In a toy's gearbox a slip clutch sits on a hexagon steel shaft, 3 mm across flats, between two cranks whose inner faces are 7.3 mm left and right of the middle. Design the hub that carries the clutch and passes its torque to the shaft.

From the middle, left positive:

- A gear, 3 mm thick with a 5.1 mm bore, turns freely between 4.3 and 7.3, against the left crank. It moves relative to the hub only when the clutch slips.
- A toothed ring, its teeth aside, lies from 1.8 to 4.0. Its bore is 6.0 mm, with three inward keys 1.4 mm wide that reach in to a radius of 1.8 mm, opposite flats of the shaft. It must slide 1 mm to the right.
- A coil spring, 7.8 mm outside and 6.2 mm inside, pushes the ring left with up to 17 N. It needs 8.1 mm of length.

The clutch slips at 0.14 N·m. The ring is PA6. One per toy, 200,000 a year.

Everything threads on from the left, so the hub is a stepped sleeve with its only flange at the right end. The flange is 8.4 mm across and 1 mm thick, and seats the spring at -6.3. A body of about 5.8 mm guides spring and ring. At 4.2 it steps down to a 5.0 mm nose on which the gear runs, with 0.1 mm of end play.

Three slots, 1.6 mm wide, run from 0.5 out through the nose, with flared mouths, so the ring's keys slide straight in. They leave 0.3 mm beyond the ring's 1 mm of travel. At slip each key presses with 0.14 / (3 × 0.00235) = 20 N on about 2.4 mm², or 8 MPa.

Slots would spoil a press fit, so the tight hexagon, 2.92 mm across flats, covers only the first 5.4 mm from the flange, where the wall is whole. Beyond that the bore opens with draft.

Acetal, injection moulded, slides well against the PA6 ring.

The part in build123d (millimetres):

```python
"""Clutch hub. Pressed on the hexagon until its nose meets the left crank. The slots run out through the nose, with a lead-in for the dog's keys."""

import math
from build123d import *

DRAFT = 0.7
PLAY = 0.2  # running clearance on a moulded diameter
HEX_GRIP = 0.08
LEAD = 0.4  # lead-in of bores and spigots
GAP = 0.3  # end float
HEX = 3
END_PLAY = 0.1
FACE = 3
CRANK_IN = 7.3
BOX_IN = 7.6
GEAR_END = BOX_IN - GAP
DOG_H = 1
DOG_T = 1.5
DOG_KEYS = 3
DOG_KEY = 1.4
CLUTCH_HUB, CLUTCH_NOSE, CLUTCH_FLANGE, CLUTCH_FLANGE_T, CLUTCH_HEX_L = 5.8, 5, 8.4, 1, 5.4
DOG_Y = GEAR_END - FACE - DOG_H
CUT = Mode.SUBTRACT


def level(z):
    return Plane.XY.offset(z)


def box(x0, x1, y0, y1):
    x0, x1, y0, y1 = *sorted((x0, x1)), *sorted((y0, y1))
    return [(x0, y0), (x1, y0), (x1, y1), (x0, y1)]


def about(at, length, width):
    return box(at[0] - length / 2, at[0] + length / 2, at[1] - width / 2, at[1] + width / 2)


def draw(plane, sketch, depth, taper=DRAFT, mode=Mode.ADD):
    """Extrudes a flat sketch from the plane, narrowing by the draft. A negative depth goes the other way."""
    way, blocks = plane.z_dir * math.copysign(1, depth), []
    for face in sketch.faces():
        with BuildPart() as block:
            extrude(plane * face, abs(depth), dir=way)
            if taper:
                draft(block.faces().filter_by(plane, reverse=True), Plane(plane.origin, z_dir=way), taper)
        blocks.append(block.part)
    add(blocks, mode=mode)


def pad(plane, corners, depth, taper=DRAFT, radius=0, mode=Mode.ADD):
    with BuildSketch() as outline:
        Polygon(*corners, align=None)
        if radius:
            fillet(outline.vertices(), radius)
    draw(plane, outline.sketch, depth, taper, mode)


def pegs(plane, spots, d, depth, taper=DRAFT, mode=Mode.ADD):
    """Round bosses or holes, d across on the plane."""
    with BuildSketch() as outline:
        with Locations(*spots):
            Circle(d / 2)
    draw(plane, outline.sketch, depth, taper, mode)


def hexagon(plane, flats, depth, mode=Mode.ADD, taper=0):
    with BuildSketch() as outline:
        RegularPolygon(flats / 2, 6, major_radius=False)
    draw(plane, outline.sketch, depth, taper, mode)


ORIGIN = [(0, 0)]


def dog_keys(low, high, start, width):
    """Radial keys that face the flats of the crank shaft."""
    with BuildPart() as keys:
        with PolarLocations(0, DOG_KEYS, 30):
            with Locations((start, 0, low)):
                Box(CLUTCH_HUB / 2 + 0.4 - start, width, high - low, align=(Align.MIN, Align.CENTER, Align.MIN))
    return keys.part


seat, shoulder = CLUTCH_FLANGE_T - CRANK_IN, GEAR_END - FACE - END_PLAY
with BuildPart() as hub:
    pegs(level(seat), ORIGIN, CLUTCH_FLANGE, -CLUTCH_FLANGE_T, 0)
    pegs(level(seat), ORIGIN, CLUTCH_HUB + 0.15, shoulder - seat, 0.5)
    pegs(level(shoulder), ORIGIN, CLUTCH_NOSE, CRANK_IN - shoulder, 0.5)
    hexagon(level(-CRANK_IN), HEX - HEX_GRIP, CLUTCH_HEX_L, CUT)
    hexagon(level(CLUTCH_HEX_L - CRANK_IN), HEX - HEX_GRIP, 2 * CRANK_IN, CUT, -0.6)
    add(dog_keys(DOG_Y - DOG_T - DOG_H - GAP, CRANK_IN, HEX / 2 - GAP, DOG_KEY + PLAY), mode=CUT)
    for k in range(DOG_KEYS):
        pad(level(CRANK_IN).rotated((0, 0, 30 + k * 360 / DOG_KEYS)), about((CLUTCH_HUB / 2, 0), CLUTCH_HUB - 1, DOG_KEY + PLAY + 2 * LEAD), -1, 25, mode=CUT)

result = hub.part
```
